This is the palm-side grip of a locking plier. It covers a steel channel and is pushed on from the rear. Datum: the jaw pivot; x rearward, y toward the palm.

The channel is 10 mm wide outside, with its back at y = 11.5, 3.75 mm outer corner radii and its rear end at x = 84. Its underside carries two inturned lips, whose lowest line rises from y = -2.9 at x = 54 to y = 0 at the end. There is a 5 mm hole in the back at x = 46. A 3 mm thick link swings out through the underside between x = 29 and 70. When the pliers lock it also lies under the grip's mouth, ahead of x = 29, where a notch in its edge leaves room down to y = -4.4. A 6 mm screw leaves the rear at y = 6.5; its knob comes as near as x = 87.5.

Stay behind x = 8, and above y = -8, where the other handle closes.

The hand squeezes with up to 300 N and may be oily. The grip must not creep off in use, and needs no glue. 200,000 a year.

It has to snap onto steel and resist oil, so I mould it in polypropylene. The core draws out toward the jaws, so the room inside widens that way. Straight ribs, 0.04 mm tight on each side, take up the draft and hold the channel.

A barb 4.7 mm across and 0.5 mm high drops into the channel's hole. It stands over the link's slot, where the sleeve can spring open as the steel passes. The barb's front is a ramp and its rear a square catch.

The slot is 5.4 mm wide and runs to x = 70.5, with a thin bridge tying its sides at the mouth. Two ledges on the floor rise with the lips and meet them only at the end of the push, so the steel can duck under the barb first.

The rear hole is 8.8 mm wide and clears the screw. The grip ends at x = 86.2, short of the knob. Three finger notches, 1 mm deep, cross its back.

The model, in CadQuery:

```python
"""Fixed grip."""

from math import atan2, tan
import cadquery as cq

SHEET = 1.5
CHANNEL = 7
FOLD_R = 2.25
BACK_Y = 11.5  # the back is one straight fold, in line with the screw
HALF = CHANNEL / 2
TRACK_Y = BACK_Y - SHEET  # the inside of the back, on which the link's tail slides
SCREW_Y = TRACK_Y - HALF
FRONT_X, END_X = -19.6, 84
NUT_H = 8.5
LIP_X = 45
WALL = [(FRONT_X, 6, 6), (-16.6, -2.5, 14), (-12.2, -9.8, 6), (22, -2.2, 80)]
END_Y = TRACK_Y - NUT_H + FOLD_R  # under the grip the walls taper in one straight line to the nut, and the lips fold along it
TAPER = atan2(END_Y - WALL[-1][1], END_X - WALL[-1][0])
LIP_Y = END_Y - (END_X - LIP_X) * tan(TAPER)
FIXED_GRIP = [(25.6, -4.4, 11.6, 13.6, 12), (27, -6.2, 9.8, 15.6, 15.2), (29.5, -6.4, 13.5, 16.8, 15.6), (32.5, -6, 19, 18.9, 15.8), (36, -5.5, 24, 16, 15.6),
              (41, -5.1, 33, 15, 15.4), (50, -4.7, 47, 15, 15.4), (65, -4.1, 65, 15.1, 15.4), (76, -3.8, 76, 15.2, 15.4), (83, -3.6, 83, 15.3, 15.4),
              (86, -3.5, 86, 15.3, 15.4), (86.2, -1.2, 86.2, 13, 11)]
FIXED_NOTCHES = [(40.5, 15.1), (55, 15.1), (69.5, 15.1)]
SLOT_W, SLOT_END, END_HOLE = 5.4, 70.5, 8.8
BRIDGE_X, BRIDGE_T = (25.5, 28.6), 1.5  # across the slot; kept short, so that it fits the link's notch
FLOOR_Y, LEDGE_Z, LEDGE_DROP = -2.5, 2.1, 3.75  # the floor, and its two ledges, which follow the lips
NOTCH_R, NOTCH_DEPTH, NOTCH_SWEEP = 4, 1, 16
GRIP_LEAN = 0.02  # draft from the parting line
CORE_LEAN, RIB_W, GRIP_FIT = 0.01, 1.2, 0.04  # the grips' rooms are drafted, and straight ribs hold the steel tight
FIXED_RIB_Y = 4.5
FLARE_Y = 14
BARB_D = 4.7
FIXED_BARB_X = 46
FIXED_BARB_H, LAND_W = 0.5, BARB_D + 0.2  # a flat land runs from the barb to the screw's hole


def prism(corners, length):
    """A profile on the XY plane, drawn out by length to both sides."""
    return cq.Workplane("XY", origin=(0, 0, -length)).polyline(corners).close().extrude(2 * length)


def quarter(middle, u, v, fullness):
    """The edge of a grip's section from middle + u to middle + v: a rounded corner."""
    points = (u, u * (1 - GRIP_LEAN) + v * fullness, (u + v) * ((1 + fullness) / 2), u * fullness + v, v)
    return cq.Edge.makeBezier([middle + p for p in points])


def grip_body(rows, fullness):
    """A loft through sections on a smooth curve inside the rows. fullness: of the lower and upper corners."""
    for _ in range(2):
        rows = [rows[0], *([p + (q - p) * k for p, q in zip(a, b)] for a, b in zip(rows, rows[1:]) for k in (0.25, 0.75)), rows[-1]]
    wires = []
    for x0, y0, x1, y1, width in [rows[0], *rows[2:-2], rows[-1]]:
        low, high = cq.Vector(x0, y0, 0), cq.Vector(x1, y1, 0)
        middle = (low + high) * 0.5
        wires.append(cq.Wire.assembleEdges([
            quarter(middle, end - middle, cq.Vector(0, 0, side * width / 2), k)
            for side in (1, -1) for end, k in zip((low, high), fullness)
        ]))
    return cq.Workplane(obj=cq.Solid.makeLoft(wires))


def barb(x, y, height):
    """A round stud at x on the face at y. It stands out toward -y, and its top is a ramp that falls toward the jaws."""
    r = BARB_D / 2
    stud = cq.Workplane("XZ", origin=(x, y + height, 0)).circle(r).extrude(2 * height)
    ramp = prism([(-2 * r, 0.1 + r / 4), (2 * r, 0.1 - 3 * r / 4), (2 * r, 1), (-2 * r, 1)], BARB_D)
    return stud.intersect(ramp.translate((x, y, 0)))


def drafted(end, rows, z, radii):
    """A room that widens from its end toward the jaws. rows: (x, floor, roof); radii: of its lower and upper corners."""
    r0, r1 = radii
    wires = []
    for x, floor, roof in rows:
        play = CORE_LEAN * (end + 10 - x)
        y0, y1, w = floor - play, roof + play, z + play
        section = (
            cq.Workplane("YZ", origin=(x, 0, 0))
            .moveTo(y0 + r0, w)
            .lineTo(y1 - r1, w)
            .tangentArcPoint((y1, w - r1), relative=False)
            .lineTo(y1, r1 - w)
            .tangentArcPoint((y1 - r1, -w), relative=False)
            .lineTo(y0 + r0, -w)
            .tangentArcPoint((y0, r0 - w), relative=False)
            .lineTo(y0, w - r0)
            .tangentArcPoint((y0 + r0, w), relative=False)
            .close()
        )
        wires.append(section.val())
    return cq.Workplane(obj=cq.Solid.makeLoft(wires, True))


def fixed_grip_room():
    z = HALF + SHEET
    rows = [(x, FLOOR_Y, y) for x, y in ((0, FLARE_Y), (20, FLARE_Y), (27, BACK_Y), (END_X, BACK_Y))]
    room = drafted(END_X, rows, z, (1.5, FOLD_R + SHEET))

    # ribs along x, on both sides and on the back
    rib_z = z - GRIP_FIT + 2
    side_ribs = cq.Workplane("YZ").pushPoints([(FIXED_RIB_Y, rib_z), (FIXED_RIB_Y, -rib_z)]).rect(RIB_W, 4).extrude(END_X)
    back_rib = cq.Workplane("YZ").center(BACK_Y + 2, 0).rect(4, RIB_W).extrude(END_X)
    room = room.cut(side_ribs).cut(back_rib)

    # the ledges meet the lips only at the end of the push, so that the steel can duck under the barb
    ledge = prism([(LIP_X, LIP_Y), (END_X, END_Y), (END_X, LIP_Y)], z - LEDGE_Z)
    for side in (z, -z):
        room = room.cut(ledge.translate((0, -LEDGE_DROP, side)))

    # the land
    land = cq.Workplane("XY").box(END_X - FIXED_BARB_X, 1, LAND_W, centered=(False, False, True))
    room = room.cut(land.translate((FIXED_BARB_X, BACK_Y, 0)))
    return room.cut(barb(FIXED_BARB_X, BACK_Y, FIXED_BARB_H))


def fixed_grip_slot():
    """The slot for the link, bridged at the front."""
    (x0, x1), y, top = BRIDGE_X, FLOOR_Y - BRIDGE_T, FLOOR_Y + 2
    return prism([(0, -25), (0, top), (x0, top), (x0, y), (x1, y), (x1, top), (SLOT_END, top), (SLOT_END, -25)], SLOT_W / 2)


def fixed_grip_hole():
    """The hole for the screw; it is long enough to show the barb's catch."""
    return cq.Workplane("YZ", origin=(END_X, SCREW_Y + 0.7, 0)).slot2D(END_HOLE + 1.4, END_HOLE).extrude(25)


def fixed_grip_skin():
    """The grip's outside, with finger notches across its back."""
    skin = grip_body(FIXED_GRIP, (0.88, 0.66))
    for x, y in FIXED_NOTCHES:
        centre = cq.Vector(x, y - (NOTCH_SWEEP - NOTCH_R + NOTCH_DEPTH), 0)
        skin = skin.cut(cq.Workplane(obj=cq.Solid.makeTorus(NOTCH_SWEEP, NOTCH_R, centre, cq.Vector(1, 0, 0))))
    return skin


result = fixed_grip_skin().cut(fixed_grip_room()).cut(fixed_grip_slot()).cut(fixed_grip_hole())
```
